A vertical ball screw lifts a robot's chest, and this part holds one end of it; the same part must serve top and bottom, so 600 are needed a year. All sizes are from the screw's axis. The column's machined seats lie 63 mm behind it, from 26 to 52 mm out on each side, with a locating shoulder at 52 on one side and clearance holes for M6 at ±36. The top bearing is 35 x 15.9 mm and takes the thrust. The bottom one is 35 x 14 mm and must float by about 1 mm. A cover plate with four M4 screws on a 46 mm circle, at 45° to the sides, closes either. Two rubber buffers with M6 x 18 studs stand at ±42, 16 mm forward, and stop the nut block. The moving carriage passes 38 mm ahead of the axis, and a bundle of cables runs up behind the screw. Drive and buffers load the part with up to 2,000 N along the screw.

One part for both ends means one bearing seat for both bearings. The seat is 35.02 mm in diameter and 15.7 ± 0.05 mm deep: the thrust bearing stands a little proud of it, while the 14 mm bearing has about 1.7 mm to float in. Below it a lip of 8.3 mm remains round a 29 mm hole.

The thrust bearing sets that depth. Its ring may be up to 0.12 mm narrower than 15.9, so in a seat of 15.9 the plate would not clamp it, and it could shift by that much. In this one the ring stands at least 0.03 mm proud, and the plate presses on it.

I mill it from 6061 as a block 104 x 90 x 24 mm. Its sides lie at ±52, so one of them meets the shoulder and locates the screw. The front stops 27 mm ahead of the axis, 11 mm clear of the carriage.

The fixing sets the thickness. The buffers act 79 mm from the seat, and the two M6 screws sit at mid-height, 12 mm from the edge. That gives 2,000 × 79 / 12 / 2 = 6.6 kN a screw, below a preload of about 9 kN. The threads run 18 mm deep into the aluminium.

A window of 48 x 27 mm behind the screw lets the cables through.

CAD program (CadQuery, mm):

```python
"""Screw support."""

import cadquery as cq

LEAD_IN = 0.5  # chamfer at the mouth of a milled seat
SPINE_BACK = 170
SPINE_WEB = 6
SEAT_X = (26, 52)
SEAT_Y = SPINE_BACK - SPINE_WEB - 1
SCREW_Y = 100
BUFFER_SPOTS = [(-42, -16), (42, -16)]
SUPPORT, SUPPORT_SCREWS_X = 24, (-36, 36)
FIXED_BEARING = (15, 35, 15.9)
RING_PROUD = 0.2  # the fixed bearing stands out of its seat, so that its plate clamps it
SUPPORT_LIP = SUPPORT - FIXED_BEARING[2] + RING_PROUD

SUPPORT_BACK = SEAT_Y - SCREW_Y

cable_way = (
    cq.Workplane("XY")
    .box(48, SUPPORT_BACK - 9 - 27, SUPPORT, centered=(True, False, False))
    .edges("|Z")
    .fillet(8)
    .translate((0, 27, 0))
)

support = (
    cq.Workplane("XY")
    .box(2 * SEAT_X[1], SUPPORT_BACK + 27, SUPPORT, centered=(True, False, False))
    .translate((0, -27, 0))
    .faces(">Z")
    .workplane(origin=(0, 0, SUPPORT))
    .cboreHole(29, FIXED_BEARING[1] + 0.02, SUPPORT - SUPPORT_LIP)
    .faces(">Z")
    .edges("%CIRCLE")
    .chamfer(LEAD_IN)
    .edges("|Z and <Y")
    .fillet(6)
    .faces(">Z")
    .workplane(origin=(0, 0, SUPPORT))
    .polarArray(46 / 2, 45, 360, 4)
    .hole(4, 11)
    .faces(">Z")
    .workplane(origin=(0, 0, SUPPORT))
    .pushPoints(BUFFER_SPOTS)
    .hole(6)
    .cut(cable_way)
    .faces(">Y")
    .workplane(origin=(0, SUPPORT_BACK, SUPPORT / 2))
    .pushPoints([(x, 0) for x in SUPPORT_SCREWS_X])
    .hole(6, 18)
)

result = support
```
